The fin of a fast drone stands on a metal beam that passes through the last plywood frame. Side wind on the fin tries to roll the beam in its slot. This piece, on the frame's front face, has to carry that moment into the frame.

Heights are from the wing's chord plane, widths from the centre line.

- Beam: 12 wide, from 40 to 95 high, running straight through. Above it a 12 wide post stands 4 ahead of the frame.
- Rolling moment: 158 N·m either way.
- Frame: 6 mm birch plywood. Its edge takes about 25 MPa before it crushes.
- Inside of the skin: 113 high at the centre, about 60 high at 55 out.
- A shelf passes through the frame below, its top at 8.
- Points of two 2.9 mm tapping screws arrive from behind at 29 out, 58 high.
- 60 a year, outdoors.

Plywood alone fails here. Held by the edges of a 55 mm slot, the moment presses hardest at the slot's ends: 158,000 / (6 × 504) = 52 MPa, twice what the wood takes. In 4 mm of 7075-T6, all that fits behind the post, the same sum gives 78 MPa, which is easy for the metal.

The plate then has to hand the moment on over a large area. It is 110 mm wide, starts 16 mm up, clear of the shelf, and follows the frame's curved edge 1 mm inside it. Bonded over that face, the glue sees about 1 MPa. Four M4 screws, spread wide, hold the plate against peeling. Alone they would load the wood to over 40 MPa, so the glue is needed.

The slot has 0.12 mm a side round the beam, filled with adhesive. Two more 4.5 mm holes clear the screw points. Laser cutting makes the whole outline in one pass.

CAD program (FreeCAD, mm):

```python
"""Tail doubler. Bonded and bolted to the tail frame: its slot takes the fin's tilting moment from the tail beam."""

import math
import FreeCAD as App
import Part
from FreeCAD import Vector

SKIN = 2
BOND = 0.07  # least glue line; skins are bonded with an elastic, gap-filling adhesive that lets them move with heat
FIT = 0.24  # across a glued tenon or pin
CLEAR_M4 = 4.5
FUSELAGE = [(8, 6, 6, 6, 0), (24, 13, 13, 13, 0), (100, 46, 43, 46, 0), (200, 78, 76, 73, 0), (300, 104, 107, 92, 0),
            (400, 126, 135, 105, 0), (550, 149, 172, 116, 0), (700, 158, 198, 118, 0), (900, 158, 221, 110, 0),
            (1100, 154, 234, 100, 50), (1260, 151, 238, 97, 110), (1600, 151, 238, 97, 170), (2020, 151, 238, 97, 180),
            (2200, 142, 223, 94, 175), (2400, 120, 191, 84, 156), (2600, 87, 149, 64, 126), (2700, 70, 127, 52, 110),
            (2800, 52, 100, 38, 90), (2860, 37, 76, 26, 60), (2900, 16, 46, 12, 40)]
WING = [(0, 830, 2836, 130), (100, 1120, 2832, 112), (160, 1295, 2826, 88), (220, 1465, 2816, 67), (280, 1618, 2805, 53),
        (340, 1730, 2794, 44), (400, 1798, 2785, 40), (460, 1843, 2781, 38), (580, 1932, 2774, 34)]
FULLNESS = 0.33  # how much fuller than an ellipse the fuselage is
RUN_OUT = 402
PLY = 6
TAIL_FRAME = 2754
BEAM = 12
BEAM_HEIGHTS = (40, 95)
BEAM_PLATE = (36, 56, 4)
DOUBLER_SCREWS = [(42, 28), (-42, 28), (20, 88), (-20, 88)]
CONE_SCREWS = [(-29, 58), (29, 58), (-18, -28), (18, -28)]
RUDDER_SHELF = 8


def last_below(values, s):
    """Index of the last of these rising values that is not above s."""
    return sum(v <= s for v in values) - 1


def between(rows, s):
    """The row at s, on a fair curve through the given rows that never overshoots them."""
    k = min(max(last_below([r[0] for r in rows], s), 0), len(rows) - 2)
    step = rows[k + 1][0] - rows[k][0]
    t, out = (s - rows[k][0]) / step, []
    for c in range(1, len(rows[0])):
        rate = [(rows[j + 1][c] - rows[j][c]) / (rows[j + 1][0] - rows[j][0]) for j in (max(k - 1, 0), k, min(k + 1, len(rows) - 2))]
        p, q = (2 * a * b / (a + b) if a * b > 0 else 0 for a, b in zip(rate, rate[1:]))
        out.append((1 - t) ** 2 * ((1 + 2 * t) * rows[k][c] + t * step * p) + t * t * ((3 - 2 * t) * rows[k + 1][c] + (t - 1) * step * q))
    return out


def solve(rising, low, high):
    """Where a rising function passes zero."""
    for _ in range(40):
        middle = (low + high) / 2
        low, high = (low, middle) if rising(middle) > 0 else (middle, high)
    return high


def four_digit(c):
    """Thickness of a four-digit aerofoil at this share of the chord, 1 at its thickest."""
    return 2.969 * c ** 0.5 - 1.26 * c - 3.516 * c ** 2 + 2.843 * c ** 3 - 1.03 * c ** 4


def height_squared(x, y):
    """Square of the blended body's height above the chord plane; negative outside its plan."""
    x = abs(x)
    half, high, _, blend = between(FUSELAGE, y)
    square = high ** 2 * (1 - (x / half) ** 2) * (1 + FULLNESS * (x / half) ** 2)
    if blend > 0:
        nose, tail, thick = between(WING, x)
        c = (y - nose) / (tail - nose)
        wing = thick ** 2 * (four_digit(c) ** 2 if c > 0 else 2.969 ** 2 * c)
        wing -= (thick * four_digit(max(c, 0.3))) ** 2 * (max(x - RUN_OUT, 0) / 60) ** 3
        square /= 1 + max(-square, 0) / blend ** 2
        square = max(square, wing) + max(blend ** 2 - abs(square - wing), 0) ** 3 / (6 * blend ** 4)
    return square


def body_height(x, y):
    return max(height_squared(x, y), 0) ** 0.5


def body_normal(x, y):
    n = Vector(height_squared(x - 0.05, y) - height_squared(x + 0.05, y),
               height_squared(x, y - 0.05) - height_squared(x, y + 0.05), 0.2 * body_height(x, y))
    n.normalize()
    return n


def body_point(x, y, depth):
    """The point of station y, over span x of the mould line, that lies this deep under the outside of the skin."""
    n = body_normal(x, y)
    return Vector(x, y, body_height(x, y)) + Vector(n.x, 0, n.z) * ((SKIN - depth) / (1 - n.y ** 2))


def spread(y, count=30):
    """Places across a half section from the centre line to the rim, closer together where it turns."""
    rim = solve(lambda x: -height_squared(x, y), 0, WING[-1][0])
    fine = [Vector(x, body_height(x, y), 0) for x in (rim * math.sin(k * math.pi / 300) for k in range(151))]
    run = [0]
    for k, (a, b) in enumerate(zip(fine, fine[1:])):
        run.append(run[-1] + (b - a).Length * (1 + 3 * math.exp((k - 150) / 14)))
    marks = [(last_below(run, s), s) for s in (run[-1] * k / count for k in range(count))]
    return [rim * math.sin((k + (s - run[k]) / (run[k + 1] - run[k])) * math.pi / 300) for k, s in marks] + [rim]


def curve(points):
    spline = Part.BSplineCurve()
    spline.interpolate(Points=points, Parameters=[float(k) for k in range(len(points))])
    return spline


def both_sides(points):
    return [Vector(-p.x, p.y, p.z) for p in points[:0:-1]] + points


def frame_point(x, y, depth):
    """A point on the square edge of a frame, which touches the skin with one of its two faces."""
    n = body_normal(x, y)
    p = body_point(x, y, depth + max(n.y, 0) * PLY)
    return Vector(p.x, p.z, 0)


def frame_top(y, inset=0):
    """The upper edge of a frame, from rim to rim."""
    return curve(both_sides([frame_point(x, y, SKIN + BOND + inset) for x in spread(y)]))


half_width = 110 / 2
bottom = RUDDER_SHELF + 8
thickness = BEAM_PLATE[2]

# The plate follows the frame's upper edge between its two upright sides
top = frame_top(TAIL_FRAME, 1)
last = top.LastParameter
right = solve(lambda u: top.value(u).x - half_width, last / 2, last)
left = last - right
sides = Part.makePolygon([top.value(right), Vector(half_width, bottom, 0),
                          Vector(-half_width, bottom, 0), top.value(left)])
outline = Part.Wire([top.toShape(left, right)] + sides.Edges)
doubler = Part.Face(outline).extrude(Vector(0, 0, thickness))

# Slot for the tail beam
slot = Part.makeBox(BEAM + FIT, BEAM_HEIGHTS[1] - BEAM_HEIGHTS[0] + FIT, thickness + 2,
                    Vector(-(BEAM + FIT) / 2, BEAM_HEIGHTS[0] - FIT / 2, -1))
doubler = doubler.cut(slot)

# Screw holes
for x, y in DOUBLER_SCREWS + CONE_SCREWS:
    if y > bottom:
        doubler = doubler.cut(Part.makeCylinder(CLEAR_M4 / 2, thickness + 2, Vector(x, y, -1)))

result = doubler
Part.show(result)
```
